A treadmill's upright is bolted down to its base from below, and the nuts must be held inside the upright, where no spanner reaches.

- The upright is a rectangular steel tube, 34 × 66 mm inside, leaning back 12 degrees.
- Two vertical M10 bolts come up on its middle plane, 30 mm apart. The rear one is 17.5 mm ahead of the tube's rear inner face, measured level at the part's underside.
- The bolts' sleeves end level, 60 mm above the floor, and the part rests on them.
- The rear wall has a slot 12.4 mm wide, open at the foot and ending 65.2 mm above the floor.
- Square M10 weld nuts, 17 mm across, sit on top.
- A user leaning on the handrail pulls one bolt with up to 5 kN.
- 100,000 a year.

The part has to lie level in a leaning tube and pass a bolt's pull into its walls. It is a flat blank of 5 mm S235, punched in one stroke with its two holes and welded into the upright before coating.

At 33.4 mm wide it leaves 0.3 mm on each side of the tube's bore, close enough to weld along the walls. It extends 14 mm beyond each bolt centre, which gives the 17 mm nuts a full seat.

A 12 mm tab at the rear enters the slot and can be welded from outside. It doesn't set the height: pushed up to the slot's end, the plate would stand at least 0.2 mm off the sleeves. The welding jig therefore holds the plate level at the sleeves' height, with that gap left above the tab. The 11 mm holes give the M10 bolts 0.5 mm all round to find their nuts. The four outer corners are rounded to 3 mm.

CAD program (CadQuery, mm):

```python
"""Nut plate. y runs forward from a line 19.5 mm ahead of the tube's rear inner face, z up from the plate's underside."""

import cadquery as cq

UPRIGHT_W = 38
UPRIGHT_WALL = 2
NUT_PLATE_T = 5
TAB_W = 12
BASE_BOLTS = (-2, 28)

w, rear, front = UPRIGHT_W / 2 - UPRIGHT_WALL - 0.3, BASE_BOLTS[0] - 14, BASE_BOLTS[1] + 14

plate = (
    cq.Workplane("XY")
    .polyline([
        (TAB_W / 2, rear - 6),
        (TAB_W / 2, rear),
        (w, rear),
        (w, front),
        (-w, front),
        (-w, rear),
        (-TAB_W / 2, rear),
        (-TAB_W / 2, rear - 6),
    ])
    .close()
    .extrude(NUT_PLATE_T)
    .edges("|Z")
    .edges("<X or >X")
    .fillet(3)
    .faces(">Z")
    .workplane(origin=(0, 0, 0))
    .pushPoints([(0, y) for y in BASE_BOLTS])
    .hole(11)
)

result = plate
```
